- Purpose: keep three upright copper links apart when a short circuit drives them sideways.
- Datum: x from the middle link's centre, y rearward from the back of a steel partition.
- Links: 38.1 wide, 9.5 thick, centres at x -60, 0 and 60, front faces at y 27.6.
- They are lowered in from above after this part is fitted. Their lower ends step 46 mm to the rear.
- Fixing: two M6 screws through the partition from the front, at x -88 and 98, with 14 mm of thread behind it.
- Fault: 105 kA peak gives 31.8 N/mm between the links. Over the 0.21 m that this part holds, that is about 7 kN on one link. The three forces add up to zero.
- 400 V between links, 230 V to the earthed partition. Copper temperature up to about 105 °C in service.
- Yearly need: 400.

A part between bare phases must insulate, stay strong when warm and take 7 kN. Glass-polyester laminate GPO-3 insulates but is too weak when warm, as the web's sum below shows. The comb is therefore made of epoxy-glass laminate FR-4. That tracks more easily than GPO-3, but at 400 V and pollution degree 3 it needs only 6.3 mm of surface between links, and the teeth give 21.3 mm. At 400 a year routing it from 20 mm plate needs no mould.

The notches are 38.7 mm wide, 0.6 more than a link, so the copper moves little before a tooth stops it. They are open to the rear, because a closed window would not let the stepped lower ends pass.

The teeth between links are 21.3 mm wide. With 7 kN acting 7.8 mm above the notch floor, the root sees 7,000 x 7.8 / 1,512 = 36 MPa, in the plane of the glass layers. Corner radii of 3.5 mm ease the root.

The web in front of the notches is loaded harder. It is 24.6 mm deep, and an outer link pushes its tooth outward 20 mm behind the web's middle. Bending and tension add up to 7,000 x 20 / 2,013 + 7,000 / 492 = 84 MPa. GPO-3 breaks in bending at about 130 MPa when cold, but can fall to some 70 MPa at the copper's temperature. FR-4 still holds well over 150 MPa there, at the same 20 mm.

The forces cancel within the comb, so the two M6 threads, tapped 18 mm deep in its front edge, mainly locate it.

CAD program (CadQuery, mm):

```python
"""Link comb. Screwed behind a bay's partition; its teeth take the forces of a fault between the three links.

x runs from the cubicle's left side, y from its frame's front face and z from the comb's middle; the brief's datum lies at x 154, y 416.9.
"""

import cadquery as cq

DEPTH = 580
WALL_T = 1.9
POST_D = 50
REAR_RAIL_Y = DEPTH - POST_D
BAY_BACK = 415
RISER_T = 9.525
LINK_W = 38.1
SUPPORT_T = 20  # plate of epoxy-glass laminate FR-4; GPO-3 is too weak when warm
RISER_Y = REAR_RAIL_Y - 76  # the links' rear faces
DROP_PITCH = 60
DROP_X = 170
DROP_XS = [DROP_X + k * DROP_PITCH for k in (-1, 0, 1)]
LINK_OFFSET = -16
DUCT_EDGES = (56, 262)
COMB_BACK = 462
COMB_THREAD = (6, 18)
DUCT_SCREW_XS = (DUCT_EDGES[0] + 10, DUCT_EDGES[1] - 10)

face = BAY_BACK + WALL_T
comb = cq.Workplane("XY", origin=(DUCT_EDGES[0] - 6, face, 0)).box(
    DUCT_EDGES[1] - DUCT_EDGES[0] + 8, COMB_BACK - face, SUPPORT_T, centered=(False, False, True)
)
slots = (
    cq.Workplane("XY")
    .pushPoints([(x + LINK_OFFSET, RISER_Y - RISER_T + 12) for x in DROP_XS])
    .box(LINK_W + 0.6, 30, SUPPORT_T)
    .edges("|Z")
    .fillet(3.5)
)
screw_holes = (
    cq.Workplane("XZ", origin=(0, face, 0))
    .pushPoints([(x, 0) for x in DUCT_SCREW_XS])
    .circle(COMB_THREAD[0] / 2)
    .extrude(-COMB_THREAD[1])
)

result = comb.cut(slots).cut(screw_holes)
```
